- The pale, rounded tip of a robot's nose. It also hides a screw.
- Datum: the flat front face of the nose, on the nose's axis.
- The nose has a stepped round pocket: 22.6 mm across and 4 mm deep, then 10.6 mm across for a further 9.5 mm.
- Below that lies a narrower bore with the screw's head, which must stay untouched.
- The tip goes in from the front after the screw is tight, and stays there.
- Children will press it and try to pull it out, so it should offer no edge to grip.
- Indoors, cleaned with a damp cloth.
- One is enough for the year.

Everything about this piece is round and only one is needed, so it is turned from acrylic bar. Acrylic gives the pale, smooth surface without paint that fingers could wear off.

The head is 22 mm across with a straight skirt 4 mm high, so its edge ends level with the nose's front face. From there a shallow crown rises 3 mm, on a radius of (11² + 3²)/(2 × 3) = 21.7 mm. That leaves no step for fingernails.

A spigot, 10 mm across and 9 mm long, centres the dome and adds surface for glue. It stops 0.5 mm short of its pocket's floor, so the shoulder seats first and the screw is not touched. The 0.3 mm gap all round takes the glue. A 0.5 mm chamfer leads the spigot in.

The part in CadQuery (millimetres):

```python
"""Nose dome. Its shoulder is z = 0."""

import math

import cadquery as cq

DOME_D = 22
DOME_SKIRT = 4
DOME_RISE = 3
DOME_SPIGOT = (10, 9)
DOME_R = ((DOME_D / 2) ** 2 + DOME_RISE**2) / (2 * DOME_RISE)

r, deep = DOME_SPIGOT[0] / 2, DOME_SPIGOT[1]
top = DOME_SKIRT + DOME_RISE
half = math.asin(DOME_D / 2 / DOME_R) / 2  # from the axis to the middle of the arc

result = (
    cq.Workplane("XZ")
    .moveTo(0, -deep)
    .lineTo(r - 0.5, -deep)
    .lineTo(r, 0.5 - deep)
    .lineTo(r, 0)
    .lineTo(DOME_D / 2, 0)
    .lineTo(DOME_D / 2, DOME_SKIRT)
    .threePointArc(
        (DOME_R * math.sin(half), top - DOME_R * (1 - math.cos(half))),
        (0, top),
    )
    .close()
    .revolve(360, (0, 0, 0), (0, 1, 0))
)
```
